We need 24 beams a year, two for each measuring gantry. They lie side by side and carry the microscope across a table 1524 mm long, whose ends they must not pass.

Datum: the bridge's middle, at the beams' underside; x along them. Each beam may fill y 30 to 110 on its side.

- Below: end plates centred on x -648 (188 wide, M6 at y 52 and 90) and x 673 (74 wide, M6 at y 90).
- Above: a plate 1220 long centred on x 40, with M6 at y 90, and, on the rear beam only, a cable arm at x -680 with M6 at y 52 and 90.
- Rear beam's outer side: a cable trough, M6 at x -490, -230 and 30.
- Ends: 3 mm push-in caps.

A 30 kg carriage with its head travels along the 1321 mm span. Its weight acts about 90 mm in front of the bridge's middle. Screw positions along x may need adjusting at assembly.

Apart from the caps, everything here is held by M6 screws in lines along the beam, and some may have to shift at assembly. Slotted extrusion does that without a drilled hole, so each beam is 76 x 38 mm stock in 6063-T6, sawn to 1518 mm. That leaves 3 mm at each end for the caps.

The beam lies flat. Its top and bottom then have two slots each, 38 mm apart, which fall on y 52 and 90. On edge it would offer only one line above and below. Each side has one slot too. The rear beam's outer one takes the trough, and the same beam serves front and rear. The caps push into the two round bores.

I work out about 209,000 mm⁴ for each section. The 30 kg hangs in front of the front beam's middle, which is at y 71, so that beam takes more than all of it: 294 x (90 + 71) / 142 = 333 N. With this at mid-span, the front beam alone sags 333 x 1321³ / (48 x 69,000 x 209,000) = 1.1 mm. The plate bolted on top reduces this. The stress is only 333 x 1321 / 4 x 19 / 209,000 = 10 MPa.

CAD program (OpenSCAD, mm):

```openscad
// Bridge beam, x along it. The origin is the beam's own middle:
// 71 to the side of the bridge's middle, and 19 above the underside.

$fn = 96;
eps = 0.01;

BEAM_L = 1518;
BEAM_W = 76;
BEAM_H = 38;

// slot 8
SLOT_W = 8.2;
SLOT_LIP = 4.5;
SLOT_DEPTH = 12.2;

cells = [-BEAM_W / 4, BEAM_W / 4];

// An outline from its right half.
function mirrored(half) = concat(
    half,
    [for (i = [len(half) - 1 : -1 : 0]) [-half[i][0], half[i][1]]]
);

module slot() {
    polygon(mirrored([
        [4.5, -SLOT_DEPTH],
        [10, -6],
        [10, -SLOT_LIP],
        [SLOT_W / 2, -SLOT_LIP],
        [SLOT_W / 2, eps]
    ]));
}

module profile() {
    difference() {
        offset(r = 3)
            square([BEAM_W - 6, BEAM_H - 6], center = true);

        for (side = [1, -1]) {
            for (y = cells)
                translate([y, side * BEAM_H / 2])
                    rotate(90 - side * 90)
                        slot();
            translate([side * BEAM_W / 2, 0])
                rotate(-side * 90)
                    slot();
        }

        for (y = cells)
            translate([y, 0])
                circle(r = 3.3);

        polygon(mirrored([
            [5, -15], [5, -11], [11, -4],
            [11, 4], [5, 11], [5, 15]
        ]));
    }
}

module bridge_beam() {
    rotate([90, 0, 90])
        linear_extrude(height = BEAM_L, center = true)
            profile();
}

bridge_beam();
```
